Design the hand lever of an outdoor cabinet lock. Heights run down from its hinge axis, which is 4.5 mm in front of the door; depths are in front of the door.

- Hinge: 4 mm spring pin, 20 long, through a steel fork 11.4 wide and 9 across. The lever swings out 30 degrees and stops on a flange 5.5 behind the axis. A lift spring in the fork, 9.7 outside, of 1.3 wire, has a leg that runs 9 down under the lever, 2.9 aside.
- Folded, it lies in a recess 31.4 wide, floor at 6, and presses a foam ring, 71 to 101 down, to a height of 8.5. Inside the ring the floor has a window 20.2 wide, 75 to 97 down; round the hinge it has a well, 22.5 across at 6 and 19.6 at -3. The lever can be pressed 1.3 degrees further in.
- Lock cylinder, 86.5 down: barrel 12 with flats 10.6; head 16.5, seat at 11.3, over a 12 x 1 O-ring; M12 nut at 2.
- Cover: slides 24 down; tongue 19 wide, 60 degree flanks, back at 13.35. An M3 screw from below secures it, 134.5 down, at 10.3. A 2 mm pin, 105.5 down, stops it, and two foam pads 5 x 2, 117 down and 5.5 to each side, brake it.
- Magnet: 10 x 3, 50 down, 6.5 aside, at 8.7.

Loads are 300 N at the free end, held 78 down by the cylinder's keeper, and 12 N m of turning. Room: 150 down, 20 in front. 20,000 a year.

The pull bends the lever most near the cylinder. About 240 N at the hinge x 78 mm gives 18.7 N m, and on a section modulus of about 110 mm³ that is 170 MPa. Zinc bears this and casts the detail, so the lever is die cast and powder coated. Dovetail, holes and socket stay bare.

The bar is 29.7 mm wide with its face at 16 mm. Above the cylinder the back is cored to a 2.3 mm face with ribs, which saves mass. The neck narrows to 17 mm and ends in a ball round the fork. The heel is a flat, leaning so that it lies on the flange at 30 degrees.

A 17 mm boss carries the barrel. Its flats are held over 8.5 mm, so a forced key can't spin the cylinder. The O-ring's seat is 0.8 mm deep, a squeeze of 20%.

The dovetail for the cover is milled, since its undercut would need a slide.

The part in CadQuery (millimetres):

```python
"""Lever. x runs across, y up, with the hinge axis at 135, and z out from the door's face."""

from math import atan2, cos, radians, sin, tan
import cadquery as cq

SIDES = (1, -1)
DRAFT = 1
CORE_DRAFT = 2
FLOOR_R = 0.5
PIVOT, HINGE_Z = 135, 4.5  # the hinge axis runs along x, at this y and z
LOCK_Y = 48.5  # the cylinder's axis
LIFT = 30
FLOOR_Z = 6
WINDOW_Y = (38, 60)
FOAM_W = 4
LEVER_W, FACE_Z, BEVEL, TAIL_Y = 29.7, 16, 1, 10.2
SKIRT_Z, SKIRT_Y, NECK_Z, TAIL_Z, TAIL_RAMP = 8.5, (26, 129.1), 7.3, 10.8, 22  # the back deepens toward the neck; lifted, the shoulders swing clear over the recess's rim
NECK_W, SHOULDER_Y, SHOULDER_R = 17, (124, 129), 4
BALL_R, HEEL, BALL_BACK = 10.3, 5.5, (130.1, -0.5)
THROAT = [(11.4, NECK_Z + 0.5), (10.4, 5.9), (10.1, 4.2), (9.6, 1.8), (8.6, BALL_BACK[1])]  # radius and height
NECK = [(135, 8.75, 16.35), (131.5, 9.2, 16.45), (128, 11.2, 16.75), (124.5, 18.5, 17.1), (121, 28, 17.7), (117.5, 37, 18.6), (114, 46, 19.5)]  # y, radius, crown
CHANNEL_W, CHANNEL_Y, CHANNEL_Z, RIB_X, RIB_W, HEAD_CORE_D = 23.4, (66, 117.5), 13.7, 4, 2.7, 7.8
FORK_W = 11.4
FORK_R = 4.5
FORK_PLAY = 0.3
GRIPS = [[(16, 0), (16, 1.8), (15, 1.8), (12.3, 0)], [(7.4, 0), (7, 1.3), (4.8, 1.3), (4.4, 0)]]  # y and depth of the notches behind the tail
GRIP_X = 12
SLOT_W, SLOT_TOP, SLOT_ARC, SLOT_R, SLOT_Z = 19.7, 63.3, 15, 1.5, 13
DOVETAIL_W = 22.2
DOVETAIL_Y = 58
DOVETAIL_D = 8
DOVETAIL_ANGLE = 60
LUG_W = 7
LUG_Y = 0.5
LUG_Z = 7.5
LUG_AXIS = 10.3
LUG_TAP = 6.6
LUG_DRILL = 7.6
STOP_PIN_Y = 29.5
STOP_PIN_Z = 10.4
STOP_PIN_D = 2
PAD_X = 5.5
PAD_Y = 18
PAD_Z = 11.95
PAD_D = 5
MAGNET_AT, MAGNET_D, MAGNET_T = (-6.5, 85, 8.7), 10, 3  # closes the reed contact when the lever is home
PIN_D = 4
COIL_WIRE = 1.3
COIL_R = 4.2
COIL_PITCH = 1.35
COIL_TURNS = 4.25
COIL_LEGS = (8, 9)
BARREL_D = 12
BARREL_FLATS = 10.6
HEAD_D = 16.5
SEAT_Z = 11.3
HEAD_GLAND_D = 14.5
HEAD_GLAND = 0.8
SOCKET_D = 17
SOCKET_Z = 2
SOCKET_WAIST = 6
SOCKET_PLAY = 0.15


def pad(xs, ys, z0, z1, draft=0, r=0, end_r=0):
    """A drafted block; a number for xs is a centred width. It narrows from z0 to z1, and may end in a radius."""
    x0, x1 = xs if isinstance(xs, tuple) else (-xs / 2, xs / 2)
    outline = cq.Sketch().rect(abs(x1 - x0), abs(ys[1] - ys[0]))
    if r:
        outline = outline.vertices().fillet(r).reset()
    plane = cq.Plane(((x0 + x1) / 2, sum(ys) / 2, z0), (1, 0, 0), (0, 0, z1 - z0))
    body = cq.Workplane(plane).placeSketch(outline).extrude(abs(z1 - z0), taper=draft)
    if end_r:
        body = body.faces(">Z" if z1 > z0 else "<Z").edges().fillet(end_r)
    return body


def turned(points, x=0, y=0):
    """A profile of (radius, z) points, revolved about the upright through x, y."""
    return (
        cq.Workplane("XZ", origin=(x, y, 0))
        .polyline([(0, points[0][1]), *points, (0, points[-1][1])])
        .close()
        .revolve(360, (0, 0, 0), (0, 1, 0))
    )


def peg(x, y, d, z0, z1, draft=0):
    """A drafted boss or core pin."""
    return turned([(d / 2, z0), (d / 2 - abs(z1 - z0) * tan(radians(draft)), z1)], x, y)


def across(points, xs=60):
    """A side profile of (y, z) points, extruded over xs."""
    x0, x1 = sorted(xs) if isinstance(xs, tuple) else (-xs / 2, xs / 2)
    return cq.Workplane("YZ", origin=(x0, 0, 0)).polyline(points).close().extrude(x1 - x0)


def double_d(z0, z1):
    """The barrel's bore, which widens from z0 to z1."""
    x = (BARREL_FLATS + SOCKET_PLAY) / 2
    wide = x + abs(z1 - z0) * tan(radians(DRAFT))
    flats = (
        cq.Workplane("XZ", origin=(0, LOCK_Y, 0))
        .polyline([(-x, z0), (x, z0), (wide, z1), (-wide, z1)])
        .close()
        .extrude(BARREL_D, both=True)
    )
    return peg(0, LOCK_Y, BARREL_D + SOCKET_PLAY, z0, z1, -DRAFT).intersect(flats)


def bar_outline(z, inset):
    """The bar's plan at height z, drawn in by the inset."""
    x, neck_x, top = LEVER_W / 2 - inset, NECK_W / 2 - inset, PIVOT + BALL_R - inset
    turn = atan2((LEVER_W - NECK_W) / 2, SHOULDER_Y[1] - SHOULDER_Y[0])
    k = tan(turn / 2)
    y0, y1 = (y - inset * k for y in SHOULDER_Y)
    outer, inner = (SHOULDER_R - inset) * k, (SHOULDER_R + inset) * k
    a = (x, y0 - outer)
    b = (x - outer * sin(turn), y0 + outer * cos(turn))
    c = (neck_x + inner * sin(turn), y1 - inner * cos(turn))
    d = (neck_x, y1 + inner)
    return (
        cq.Workplane("XY", origin=(0, 0, z))
        .moveTo(-x, TAIL_Y)
        .threePointArc((0, TAIL_Y - x), (x, TAIL_Y))
        .lineTo(*a)
        .tangentArcPoint(b, relative=False)
        .lineTo(*c)
        .tangentArcPoint(d, relative=False)
        .lineTo(neck_x, top)
        .lineTo(-neck_x, top)
        .lineTo(-d[0], d[1])
        .tangentArcPoint((-c[0], c[1]), relative=False)
        .lineTo(-b[0], b[1])
        .tangentArcPoint((-a[0], a[1]), relative=False)
        .close()
        .val()
    )


def lever_bar():
    """The bevelled bar that lever and cover share."""
    slope = tan(radians(DRAFT))
    bevel_z = FACE_Z - BEVEL * cos(radians(DRAFT))
    sections = [
        bar_outline(HINGE_Z, 0),
        bar_outline(bevel_z, (bevel_z - HINGE_Z) * slope),
        bar_outline(FACE_Z, (FACE_Z - HINGE_Z) * slope + BEVEL),
    ]
    return cq.Workplane(obj=cq.Solid.makeLoft(sections, True))


LEVER_BACK = [(-10, TAIL_Z), (TAIL_RAMP, TAIL_Z), (SKIRT_Y[0], SKIRT_Z), (CHANNEL_Y[0] - 1, SKIRT_Z), (SKIRT_Y[1], NECK_Z), BALL_BACK]
LEG_X = -COIL_PITCH * COIL_TURNS / 2
DOVETAIL_H = (DOVETAIL_W - SLOT_W) / 2 * tan(radians(DOVETAIL_ANGLE))


def lever_casting():
    planes = [cq.Plane((0, y, crown - r), (0, 0, -1), (0, 1, 0)) for y, r, crown in NECK]
    rings = [cq.Workplane(plane).circle(r).val() for plane, (_, r, _) in zip(planes, NECK)]
    neck = (
        cq.Workplane(obj=cq.Solid.makeLoft(rings))
        .union(cq.Workplane(planes[0]).sphere(NECK[0][1], angle1=0, angle2=90))
        .union(pad(40, (-10, NECK[-1][0]), 0, 17))
    )

    # carries the ball on under the neck
    throat = turned(THROAT, 0, PIVOT).intersect(
        pad(NECK_W - 1, (PIVOT - 2 * BALL_R, BALL_BACK[0] + 1), NECK_Z + 1, BALL_BACK[1], CORE_DRAFT)
    )

    ball = cq.Workplane(cq.Plane((0, PIVOT, HINGE_Z), (0, -1, 0), (1, 0, 0))).sphere(BALL_R)
    lever = lever_bar().intersect(neck).union(ball)

    # the back, with the heel that stops the lift
    heel = [(PIVOT + (HEEL + (z - HINGE_Z) * cos(radians(LIFT))) / sin(radians(LIFT)), z) for z in (BALL_BACK[1], FLOOR_Z)]
    lever = lever.cut(across([*LEVER_BACK, *heel, (heel[1][0], -10), (-10, -10)])).union(throat)
    for profile in GRIPS:
        for s in SIDES:
            lever = lever.cut(across([(y, TAIL_Z + deep) for y, deep in profile], (s * GRIP_X, s * 20)))

    # the cover's seat
    x = SLOT_W / 2
    y = SLOT_TOP - SLOT_ARC + (SLOT_ARC**2 - x**2) ** 0.5
    slot = (
        cq.Workplane("XY", origin=(0, 0, SLOT_Z))
        .moveTo(-x, y)
        .lineTo(-x, 5)
        .lineTo(x, 5)
        .lineTo(x, y)
        .threePointArc((0, SLOT_TOP), (-x, y))
        .close()
        .extrude(FACE_Z - SLOT_Z)
        .edges("|Z")
        .edges(">Y")
        .fillet(SLOT_R)
    )
    lever = (
        lever.cut(slot)
        .cut(pad(40, (-10, TAIL_Y), SLOT_Z, FACE_Z))
        .cut(pad(LUG_W + 1, (-10, LUG_Y), 0, FACE_Z))
    )

    # the cored back and its bosses
    lever = lever.cut(
        pad(CHANNEL_W, (TAIL_RAMP - 2, WINDOW_Y[0] - FOAM_W - 0.6), SKIRT_Z, TAIL_Z, CORE_DRAFT, 1.5, FLOOR_R)
    ).cut(
        pad(2 * RIB_X - RIB_W, (CHANNEL_Y[0], PIVOT - THROAT[0][0] - 0.8), NECK_Z, CHANNEL_Z, CORE_DRAFT, 1.5, FLOOR_R)
    )
    for s in SIDES:
        lever = lever.cut(
            pad((s * (RIB_X + RIB_W / 2), s * CHANNEL_W / 2), CHANNEL_Y, NECK_Z, CHANNEL_Z, CORE_DRAFT, 1.5, FLOOR_R)
        ).cut(
            peg(s * (RIB_X + RIB_W / 2 + 2), CHANNEL_Y[1] + RIB_W + 2.3, 4.4, NECK_Z, CHANNEL_Z - 1, CORE_DRAFT)
        )

    # the fork's pocket
    roof, width = HINGE_Z + FORK_R + 0.6, FORK_W + 2 * FORK_PLAY + 0.3
    pocket = pad(width, (PIVOT - 5.4, PIVOT + 7.4), BALL_BACK[1], roof, DRAFT, 1).cut(
        across([(PIVOT + 8, HINGE_Z - 3), (PIVOT + 8, roof), (PIVOT + 3.8, roof)])
    )
    coil_leg = pad(
        (-LEG_X - 1.2, -LEG_X + 1.2),
        (PIVOT - COIL_LEGS[1] - 2, PIVOT - 4),
        BALL_BACK[1],
        HINGE_Z + COIL_R + COIL_WIRE / 2,
        CORE_DRAFT,
        0.6,
    )
    lever = (
        lever.cut(pocket)
        .cut(peg(0, PIVOT - 0.5, HEAD_CORE_D, roof, CHANNEL_Z - 0.3, CORE_DRAFT))
        .cut(coil_leg)
        .union(peg(*MAGNET_AT[:2], MAGNET_D + 4, CHANNEL_Z, MAGNET_AT[2], CORE_DRAFT))
        .cut(peg(*MAGNET_AT[:2], MAGNET_D + 0.5, NECK_Z, MAGNET_AT[2] + MAGNET_T, CORE_DRAFT))
    )
    for s in SIDES:
        lever = lever.cut(peg(s * PAD_X, PAD_Y, PAD_D + 0.6, SLOT_Z, PAD_Z, CORE_DRAFT))
    lever = lever.union(peg(0, STOP_PIN_Y, 5.5, TAIL_Z, STOP_PIN_Z, CORE_DRAFT)).union(
        pad(LUG_W - 1, (LUG_Y, LUG_Y + LUG_DRILL + 2), TAIL_Z, LUG_Z + 0.1, DRAFT, 0.8)
    )

    # the cylinder's seat, with the gland of its O-ring
    lever = (
        lever.cut(peg(0, LOCK_Y, HEAD_D + 0.5, SLOT_Z, SEAT_Z, CORE_DRAFT))
        .cut(peg(0, LOCK_Y, HEAD_GLAND_D, SEAT_Z, SEAT_Z - HEAD_GLAND, CORE_DRAFT))
        .union(peg(0, LOCK_Y, SOCKET_D, SKIRT_Z, SOCKET_Z, DRAFT))
    )
    for z in (SEAT_Z - HEAD_GLAND, SOCKET_Z):
        lever = lever.cut(double_d(SOCKET_WAIST, z))
    return lever


dovetail = pad(DOVETAIL_W, (-10, DOVETAIL_Y), SLOT_Z, SLOT_Z + DOVETAIL_H + 0.3, 90 - DOVETAIL_ANGLE, DOVETAIL_D / 2)
hinge_pin = cq.Workplane("YZ", origin=(0, PIVOT, HINGE_Z)).circle(PIN_D / 2).extrude(1.5 * BALL_R, both=True)

# a blind M3 thread, with its drilled core and point
core = (3 - 0.5) / 2
tapped = (
    cq.Workplane("XY", origin=(0, LUG_Y, LUG_AXIS))
    .polyline([(0, 0), (3 / 2, 0), (3 / 2, LUG_TAP), (core, LUG_TAP), (core, LUG_DRILL), (0, LUG_DRILL + core * tan(radians(20)))])
    .close()
    .revolve(360, (0, 0, 0), (0, 1, 0))
)

result = (
    lever_casting()
    .cut(dovetail)
    .cut(peg(0, STOP_PIN_Y, STOP_PIN_D, STOP_PIN_Z, SLOT_Z))
    .cut(hinge_pin)
    .cut(tapped)
)
```
